We need 40 short frame bars a year for a flying camera carrier. Each joins a corner to a block in the middle of a crossbar, and leads must fit through it.

Take the crossing point of the two tube axes at the corner as zero. There the bar meets another 38 mm square bar at right angles. Inside the angle the two share a 45° mitre; outside it the corner is cut off at 45° through the same point and closed by a flat cap. The corner's plug takes M4 screws through two opposite faces, 19 and 53 mm from zero. The middle block's shoulder, 38 mm square on one crossbar and 56 x 43 mm on the other, is at 180 mm. Its plug takes M4 screws 12 and 36 mm back from there, through the same faces.

Both plugs will be cut to suit the bar's inside, which must be 32 mm square or more. In a jolt the block end bears 150 N across the bar.

A bar with plugs at both ends and leads inside is a length of square tube. I take stock 38 x 38 x 2 mm in 6061, which leaves 34 mm inside.

Bending is small. Even if the corner gave no hold against turning, the block end would see 150 x 180 = 27 N m; the tube's 3,280 mm³ bring that to 8 MPa. The wall is there for the screw heads and for handling.

Two 45° cuts bring one end to a point on the centre line: one flank is the mitre, the other lies under the corner's cap. The flanks are alike, so the bar can be turned over and one drawing serves left and right. The other end is sawn square at 180 mm. Four 4.5 mm holes go straight through both walls, so each gives two screw places, eight in all.

CAD program (FreeCAD, mm):

```python
"""Half bar."""

import FreeCAD as App
import Part
from FreeCAD import Vector

CLEAR = {2: 2.4, 3: 3.4, 4: 4.5, 5: 5.5, 6: 6.6}
tube, tube_wall = 38, 2
half = tube / 2
tip_screws, plug_screws = (19, 53), (12, 36)  # from a pointed and from a square tube end
half_bar_len = 180


def prism(points, z0, z1):
    corners = [Vector(x, y, z0) for x, y in points]
    face = Part.Face(Part.makePolygon(corners + corners[:1]))
    return face.extrude(Vector(0, 0, z1 - z0))


def bore(shape, z, spots, d, depth):
    """Round holes."""
    return shape.cut([Part.makeCylinder(d / 2, depth, Vector(x, y, z - depth)) for x, y in spots])


def square_tube(length, pointed_ends):
    """Tube along x; a pointed end meets its neighbour inside a corner."""
    inner = tube - 2 * tube_wall
    shape = Part.makeBox(length, tube, tube, Vector(0, -half, -half))
    shape = shape.cut(Part.makeBox(length, inner, inner, Vector(0, -inner / 2, -inner / 2)))
    for x, way in ((0, 1), (length, -1))[:pointed_ends]:
        for side in (1, -1):
            shape = shape.cut(prism([(x, 0), (x + way * half, side * half), (x, side * half)], -half, half))
        shape = bore(shape, half, [(x + way * s, 0) for s in tip_screws], CLEAR[4], tube)
    return shape


part = square_tube(half_bar_len, 1)
part = bore(part, half, [(half_bar_len - s, 0) for s in plug_screws], CLEAR[4], tube)

result = part.removeSplitter()
Part.show(result)
```
